A rubber wiper at the end of a linear guide's block needs a stiff backing, which the rubber is moulded onto and which takes the heads of the two M1.6 screws that clamp the end of the block. Measured from the middle plane and down from the table face, the screws are at 7.2 / 3.3 mm with heads 2.8 mm wide and 0.8 mm high, two 1.16 mm locating pins at 11 / 5.9 mm, and a 1 mm grease passage at 0 / 3.3 mm. Backing and heads together must stay within 1.3 mm, the rubber's outline (26.4 mm wide, from 1 mm down in the middle to 9.8 mm at the legs) has to cover the edges, and a rail 12 mm wide with its top at 5 mm passes through the middle. We need 200,000 a year for humid rooms.

Heads of 0.8 mm inside 1.3 mm leave 0.5 mm for the backing, so it is a flat plate of 0.4 mm stainless 430. At 200,000 a year it is pierced and blanked in a two-station die.

The outline is 24.8 mm wide and 7.2 mm high, at least 0.8 mm inside the rubber's outer edge. The legs start 8 mm from the middle, 2 mm from the rail's side, which leaves the rubber room to bend there.

The inner corners are cut on a slant. A square corner would cut away the plate under part of each screw head; the slant supports the whole head and still clears the rail's chamfered edge by 0.6 mm.

The pin holes are 1.2 mm, so the plate centres within 0.02 mm. The screw holes are 1.8 mm. No web is narrower than 0.5 mm, 1.25 times the thickness, and the outer corners have a radius of 0.5 mm, which suits the punches.

The part in build123d (millimetres):

```python
"""Seal core."""

from build123d import *

BAND_Z = 1
SCREW_X, SCREW_Z = 7.2, 3.3
SCREW_CLEAR = 1.8
CAP_W = 26.4
CAP_Z1 = 9.8
PILOT_X = 11
PILOT_Z = 5.9
PILOT_D = 1.2
OIL_D = 1
CORE_T, CORE_INSET, CORE_R = 0.4, 0.8, 0.5
CORE_WINDOW = [(8, 5.6), (5.6, 4.3)]  # from the leg's inner edge, under the screw head, to the bridge


def pair(x, y):
    return Locations((x, y), (-x, y))


def core_corners():
    side, sole = CAP_W / 2 - CORE_INSET, CAP_Z1 - CORE_INSET
    half = [(side, BAND_Z + CORE_INSET), (side, sole), (CORE_WINDOW[0][0], sole), *CORE_WINDOW]
    return half + [(-x, z) for x, z in reversed(half)]


with BuildPart() as core:
    with BuildSketch() as blank:
        Polygon(*core_corners(), align=None)
        fillet(blank.vertices(), CORE_R)
        with pair(SCREW_X, SCREW_Z):
            Circle(SCREW_CLEAR / 2, mode=Mode.SUBTRACT)
        with pair(PILOT_X, PILOT_Z):
            Circle(PILOT_D / 2, mode=Mode.SUBTRACT)
        with Locations((0, SCREW_Z)):
            Circle(OIL_D / 2, mode=Mode.SUBTRACT)
    extrude(amount=CORE_T)

result = core.part
```
